- Ties the two side walls of a rice machine together and supports the sloping floor of its lift-out hopper.
- The walls' inner faces are 159.6 mm apart. Each wall is 4 mm thick with a 4.5 mm hole on the rod's axis.
- An M4 stud comes through each wall and reaches 8 mm past its inner face.
- The hopper floor slopes at 42 degrees and rests across the rod. It is lifted off and put back every day.
- Load: 1 kg of rice and a 0.2 kg hopper, 12 N, at worst all in mid-span.
- Damp air and the odd grain of rice; wiped clean.
- One a machine, 300 a year.

Twelve newtons in mid-span is a small load, so the end threads decide the diameter. An M4 hole in an 8 mm rod leaves 2 mm of metal around it; a 6 mm rod would leave 1.

At 8 mm the bending stress is 12 × 159.6 / 4 / 50.3 = 9.5 MPa, and the rod sags less than 0.03 mm. A round rod also meets the sloping floor along a line at any angle, so it needs no machined seat.

I turn it from 303 stainless, which resists damp and cuts freely. The length is 159.6 mm, so the faces stop the walls at the right distance when the studs are tightened. Each end is tapped 10 mm deep, 2 more than the stud uses, so the stud clamps the wall before it bottoms. The ends have 0.4 mm chamfers.

The model, in OpenSCAD:

```openscad
// Tie rod.

$fn = 96;

WIDTH = 170;
SHEET = 1.2;
WALL = 4;
HALF = WIDTH / 2 - SHEET;
INNER = HALF - WALL;
ROD_D = 8;
ROD_L = 2 * INNER;
CHAMFER = 0.4;
THREAD_D = 4;
THREAD_DEPTH = 10;
PITCH = 0.7;
eps = 0.01;

// A shaft standing on z = 0, chamfered at both ends.
module shaft(d, length, size) {
    rotate_extrude()
        polygon([
            [0, 0],
            [d / 2 - size, 0],
            [d / 2, size],
            [d / 2, length - size],
            [d / 2 - size, length],
            [0, length]
        ]);
}

// A blind tapped hole from its mouth inward: thread, tap drill and point.
module tapped(d, depth) {
    core = d - PITCH;
    bottom = depth + 2 * PITCH;
    rotate_extrude()
        polygon([
            [0, -eps],
            [d / 2, -eps],
            [d / 2, depth],
            [core / 2, depth],
            [core / 2, bottom],
            [0, bottom + 0.3 * core]
        ]);
}

difference() {
    shaft(ROD_D, ROD_L, CHAMFER);
    tapped(THREAD_D, THREAD_DEPTH);
    translate([0, 0, ROD_L])
        mirror([0, 0, 1])
            tapped(THREAD_D, THREAD_DEPTH);
}
```
